A corrugated hose, 42 mm thick, arches over a robot's elbow and needs a firm point there. Please design what carries its holder. On the elbow, a vertical face looking forward has two M8 threads, 26 mm apart on a level line; their midpoint is the datum. The bought holder has a foot of 52 × 30 mm with two M6 threads 36 mm apart along its length. The foot's centre belongs 50 mm ahead of the face and 46 mm above the datum, with the foot level, facing up, and its length turned 32° from straight ahead toward the robot's right. The hose's centre is then 58 mm above the foot. A snagged hose can pull there with 250 N in any direction. Daily washing; one on each of 500 arms a year.

The pull of 250 N acts about 114 mm from the M8 screws, so the bracket must hold 28.6 N m there. Across the two screw holes a 50 mm wide strip has 32 mm of metal left. At 5 mm thickness that means 28,600 / 133 = 215 MPa. With 4 mm it would be about 335 MPa, too near the 355 MPa yield, so the part is 5 mm S355.

The shape is an angle: an upright plate on the elbow and, after one 90° bend, a level shelf of 82 mm that carries the holder on top. Laser cutting and one stroke of the brake make it, with an inside radius of 8 mm. The shelf's two 6.6 mm holes are cut on the 32° line, so an ordinary straight holder points the hose the right way. The free corners are rounded to 6 mm, the edges tumbled and the piece powder coated.

CAD program (build123d, mm):

```python
"""Elbow bracket. x looks to the robot's left, y up and z forward from the elbow's face; the midpoint of the two M8 threads lies at (-5, 228, 0)."""

import math
from collections import namedtuple
from build123d import *

PITCH = {3: 0.5, 4: 0.7, 5: 0.8, 6: 1, 8: 1.25, 10: 1.5, 12: 1.75, 16: 2}
CLEAR = {3: 3.4, 4: 4.5, 5: 5.5, 6: 6.6, 8: 9, 10: 11, 12: 13.5, 16: 18}
LEAD = 0.5  # lead-in chamfer


def polar(radius, angle, about=(0, 0)):
    return (about[0] + radius * math.cos(math.radians(angle)), about[1] + radius * math.sin(math.radians(angle)))


def circle_of(pcd, angles, about=(0, 0)):
    """Points on a pitch circle: at the angles given, or so many evenly, half a step off the first axis."""
    if isinstance(angles, int):
        angles = [(k + 0.5) * 360 / angles for k in range(angles)]
    return tuple(polar(pcd / 2, a, about) for a in angles)


def grid(firsts, seconds):
    return tuple((a, b) for a in firsts for b in seconds)


def spot(side, level, at=(0, 0), turn=0):
    """A place whose z looks toward `side`, at `level` on that axis and `at` on the two others."""
    k = "xyz".index(side[1])
    normal = [0, 0, 0]
    normal[k] = int(side[0] + "1")
    return Plane((*at[:k], level, *at[k:]), x_dir=(1, 0, 0) if k else (0, 1, 0), z_dir=tuple(normal)).location * Rot(0, 0, turn)


def drawn_in(corners, inset):
    """The corners of a convex, anticlockwise outline, `inset` further in."""
    points = [Vector(*c[:2]) for c in corners]
    inward = [Vector(a.Y - b.Y, b.X - a.X).normalized() for a, b in zip(points, points[1:] + points[:1])]
    return [p + (m + n) * (inset / (1 + m.dot(n))) for p, m, n in zip(points, inward[-1:] + inward, inward)]


def outline(corners, inset=0, radius=0):
    """A face through corners (u, v) or (u, v, radius)."""
    points = drawn_in(corners, inset) if inset else [Vector(*c[:2]) for c in corners]
    bends = []
    for a, b, c, corner in zip(points[-1:] + points, points, points[1:] + points[:1], corners):
        r, u, v = corner[2] if len(corner) > 2 else radius, (a - b).normalized(), (c - b).normalized()
        half = math.radians(u.get_angle(v)) / 2
        bends.append([b + u * (r / math.tan(half)), b + (u + v).normalized() * (r / math.sin(half) - r), b + v * (r / math.tan(half))] if r else [b])
    edges = []
    for bend, following in zip(bends, bends[1:] + bends[:1]):
        edges += [Edge.make_three_point_arc(*bend)] if len(bend) > 1 else []
        edges.append(Edge.make_line(bend[-1], following[0]))
    return Face(Wire(edges))


def oblong(u0, u1, v0, v1, radius=0):
    return outline([(u0, v0), (u1, v0), (u1, v1), (u0, v1)], radius=radius)


def spun(profile):
    """The solid that a profile of (diameter, z) or (diameter, z, radius) sweeps about z."""
    return Solid.revolve(Plane.XZ * outline([(p[0] / 2, *p[1:]) for p in profile]), 360, Axis.Z)


def ring(bore, outside, z0, z1):
    return [(bore, z0), (outside, z0), (outside, z1), (bore, z1)]


def tap_drill(cut):
    """Diameter and depth of the hole under a thread."""
    pitch = cut.size or PITCH[cut.d]
    return round(cut.d - pitch + 0.01, 1), cut.depth + 2.5 * pitch


def removed(cut):
    """What one feature takes away, with its level at z = 0."""
    d, top, floor = cut.d, cut.over, -cut.depth
    if cut.kind in ("flat", "slot"):
        with BuildSketch(Plane.XY.offset(floor), mode=Mode.PRIVATE) as plan:
            Rectangle(d, cut.size) if cut.kind == "flat" else SlotOverall(cut.size, d, rotation=90)
        return Solid.extrude(plan.sketch.face(), (0, 0, top - floor))
    if cut.kind == "tap":
        core, deep = tap_drill(cut)
        return spun([(0, top), (d, top), (d, floor), (core, floor), (core, -deep), (0, -deep - 0.3 * core)])
    if cut.kind == "face" and cut.size:
        return spun(ring(cut.size, d, floor, top))
    if cut.kind == "bore":
        return spun([(0, 0), (d + 2 * LEAD, 0), (d, -LEAD), (d, floor), (0, floor)])
    return spun([(0, top), (d, top), (d, floor), (0, floor - 0.3 * d * (cut.kind in ("drill", "ream")))])


def where(cut, at):
    return cut.on * spot(cut.side, cut.level, at, cut.turn)


def machine(cuts):
    """Takes the features out of the piece that is being built: faces and seats first, then the holes."""
    for holes in (False, True):
        tools = [(cut, removed(cut)) for cut in cuts if (cut.kind in ("drill", "ream", "tap")) == holes]
        if tools:
            add([where(cut, at) * tool for cut, tool in tools for at in cut.at], mode=Mode.SUBTRACT)


SADDLE_SPAN = 58
LUG_HOLES = grid((-18, 8), (228,))
GUARD_HOLES = grid((-28, 28), (22,))


def plate(face, thickness, holes=(), cuts=()):
    """A flat piece with cut holes (x, y, d) and machined features."""
    with BuildPart() as piece:
        with BuildSketch():
            add(face)
            for x, y, d in holes:
                with Locations((x, y)):
                    Circle(d / 2, mode=Mode.SUBTRACT)
        extrude(amount=thickness)
        machine(cuts)
    return piece.part


def sized(points, d):
    return [(*p, d) for p in points]


FLANGE_SCREWS, FLANGE_DOWEL = circle_of(40, 4), (20, 0)  # ISO 9409-1-40-4-M6
Bracket = namedtuple("Bracket", "t base holes arms")
Arm = namedtuple("Arm", "heading offset width legs")
CORNER, BEND_RADIUS = 6, {3: 3, 4: 4, 5: 8, 6: 9}  # inside, by thickness
HOLDER_PITCH = 36
BASE_HOLDER, FRAME_HOLDER, ELBOW_HOLDER = (74, -30), (110, 0), (37, 32)  # along the last leg, turn
VALVE_HOLES, EJECTOR_HOLES, FOOT_SCREWS = grid((14, 31), (-9, 9)), grid((14, 31), (0,)), grid((12,), (-18, 18))


def holder_holes(along, angle):
    return sized(circle_of(HOLDER_PITCH, (angle, angle + 180), (along, 0)), CLEAR[6])


def head_leg(heading, offset, holes=()):
    return Arm(heading, offset, 68, [(-90, 44, holes), (90, 21, sized(FOOT_SCREWS, CLEAR[4]))])


BRACKETS = {
    "Base bracket": Bracket(5, (-28, 28, -73, 18), sized(grid((-15, 15), (0,)), CLEAR[8]), [Arm(270, 0, 56, [(-90, 117, holder_holes(*BASE_HOLDER))])]),
    "Frame bracket": Bracket(6, (-30, 181, -28, 28), sized(grid((-15, 15), (0,)), CLEAR[8]), [Arm(0, 0, 56, [(-57, 123, ()), (-33, 145, holder_holes(*FRAME_HOLDER))])]),
    "Saddle": Bracket(4, (-32, 32, -15, 15), holder_holes(0, 0), [Arm(a, 0, 30, [(-90, 32, ()), (90, 25, [(SADDLE_SPAN - 44, 0, CLEAR[6])])]) for a in (0, 180)]),
    "Elbow bracket": Bracket(5, (-30, 20, 216, 261), sized(LUG_HOLES, CLEAR[8]), [Arm(90, 5, 50, [(90, 82, holder_holes(*ELBOW_HOLDER))])]),
    "Cable guard": Bracket(3, (-55, 45, -36, 33), sized(GUARD_HOLES, CLEAR[8]) + sized(grid((-47, 37), (-20, 8)), 5), [Arm(270, 0, 100, [(-60, 16, ())])]),
    "Head bracket": Bracket(3, (-82, 94, -72, 72), [*sized(FLANGE_SCREWS, CLEAR[6]), (*FLANGE_DOWEL[::-1], 6.3), (0, 0, 20)],
                            [head_leg(0, -8), head_leg(90, -28), head_leg(180, 8, sized(EJECTOR_HOLES, CLEAR[4])), head_leg(270, 28, sized(VALVE_HOLES, CLEAR[3]))]),
}
RELIEF = 5  # where a narrower arm leaves the base, the base's edge stands back by this


def arm_root(bracket, arm):
    x0, x1, y0, y1 = bracket.base
    return Rot(0, 0, arm.heading) * Pos({0: x1, 90: y1, 180: -x0, 270: -y0}[arm.heading], arm.offset)


def bend_centre(t, angle):
    return t + BEND_RADIUS[t] if angle > 0 else -BEND_RADIUS[t]


def leg_places(bracket, arm):
    """Where each bend begins, and where the flat leg after it does."""
    place, out = arm_root(bracket, arm), []
    for angle, length, _ in arm.legs:
        centre = bend_centre(bracket.t, angle)
        leg = place * Pos(0, 0, centre) * Rot(0, -angle, 0) * Pos(0, 0, -centre)
        out.append((place, leg))
        place = leg * Pos(length, 0)
    return out


def leg_face(arm, k):
    r, half, length = CORNER * (k == len(arm.legs) - 1), arm.width / 2, arm.legs[k][1]
    return outline([(0, -half, 0), (length, -half, r), (length, half, r), (0, half, 0)])


def base_faces(bracket):
    x0, x1, y0, y1 = bracket.base
    if len(bracket.arms) == 4:
        necks = [arm_root(bracket, arm) * oblong(-RELIEF - 1, 0, -arm.width / 2, arm.width / 2) for arm in bracket.arms]
        return [oblong(x0 + RELIEF, x1 - RELIEF, y0 + RELIEF, y1 - RELIEF, CORNER), *necks]
    bent = {arm.heading for arm in bracket.arms}
    return [outline([(x, y, 0 if bent & sides else CORNER) for x, y, sides in ((x0, y0, {180, 270}), (x1, y0, {270, 0}), (x1, y1, {0, 90}), (x0, y1, {90, 180}))])]


name = "Elbow bracket"

bracket = BRACKETS[name]
t = bracket.t
with BuildPart() as piece:
    add(plate(base_faces(bracket), t, bracket.holes))
    for arm in bracket.arms:
        edge = Plane.YZ * oblong(-arm.width / 2, arm.width / 2, 0, t)
        for k, ((angle, _, holes), (bend, leg)) in enumerate(zip(arm.legs, leg_places(bracket, arm))):
            add(bend * Solid.revolve(edge, abs(angle), Axis((0, 0, bend_centre(t, angle)), (0, -angle, 0))))
            add(leg * plate(leg_face(arm, k), t, holes))

result = piece.part
```
